- A plate across the tail of a carrier's chassis. It holds a fibre splice box, an emergency stop box and two earth connections.
- Datum: x forward from the chassis' rear end, y from its centre line, positive to the right as one faces forward.
- It lies on two side tubes with outer faces at y = ±560 mm and on a cross tube from x = 0 to 60 mm. All are 60 mm wide with 8 mm corner radii, and their tops are level.
- Splice box at x = 220, y = -460: four M5 fixings, 176 × 60 mm apart, 0.4 kg.
- Stop box, 68 mm square, at x = 100, y = 300: two M5 fixings 88 mm apart across the machine. A hand may strike it with 300 N.
- Earth points M5 at x = 305, y = -290 and -350.
- It isn't a place to stand. Damp and spray.
- Five a year.

The blow on the stop button sets the thickness. The box stands 48 mm ahead of the cross tube's flat top, so 300 N gives 14.4 N m. On a strip only as wide as the box, 68 mm, a 4 mm plate sees 79 MPa. At 2 mm it would be 318 MPa, above the yield of S235.

The plate is a flat laser-cut rectangle, 343 × 1,096 mm. Its rear and side edges stop 12 mm short of the chassis' outer faces. The tubes' flat tops begin 8 mm in, which leaves 4 mm for the weld bead.

Eight 5 mm holes take press-in studs, so the boxes and earth lugs are fitted from above with nuts and nobody has to reach underneath. The top edges are broken for hands, and the plate is powder coated after welding. All the studs' threads are masked, and so is the top face round the two earth studs, because the earth connections need bare steel.

CAD program (FreeCAD, mm):

```python
"""Rear step.

Here x runs rearward from the plate's front edge, which lies 355 mm ahead of the chassis' rear end.
y is as in the brief, and z = 0 is the underside. The broken edges are drawn sharp.
"""

import FreeCAD as App
import Part
from FreeCAD import Vector

M5 = 5


def grid(xs, ys):
    return [(x, y) for x in xs for y in ys]


def corners(width, height):
    return grid((-width / 2, width / 2), (-height / 2, height / 2))


RAIL = (60, 60, 4)
RAIL_Y = 530
CHASSIS_END = 2350
EDGE_Y = RAIL_Y + RAIL[0] / 2
STEP_X, STEP_T = 1995, 4
STEP_STOP_AT = (2250, 300)
STOP_BOX_SCREWS = grid([0], (-44, 44))
STEP_EARTHS = grid([2045], (-290, -350))
SPLICE_AT = (2130, -460)
SPLICE_SCREWS = corners(176, 60)


def field(x0, x1, y0, y1):
    return Part.makeBox(x1 - x0, y1 - y0, STEP_T, Vector(x0, y0, 0))


def holes(d, spots):
    return [Part.makeCylinder(d / 2, STEP_T + 2, Vector(x, y, -1)) for x, y in spots]


step = field(0, CHASSIS_END - STEP_X - 12, 12 - EDGE_Y, EDGE_Y - 12)
step = step.cut(
    holes(M5, [(SPLICE_AT[0] - STEP_X + x, SPLICE_AT[1] + y) for x, y in SPLICE_SCREWS])
    + holes(M5, [(STEP_STOP_AT[0] - STEP_X + x, STEP_STOP_AT[1] + y) for x, y in STOP_BOX_SCREWS])
    + holes(M5, [(x - STEP_X, y) for x, y in STEP_EARTHS])
)

result = step
Part.show(result)
```
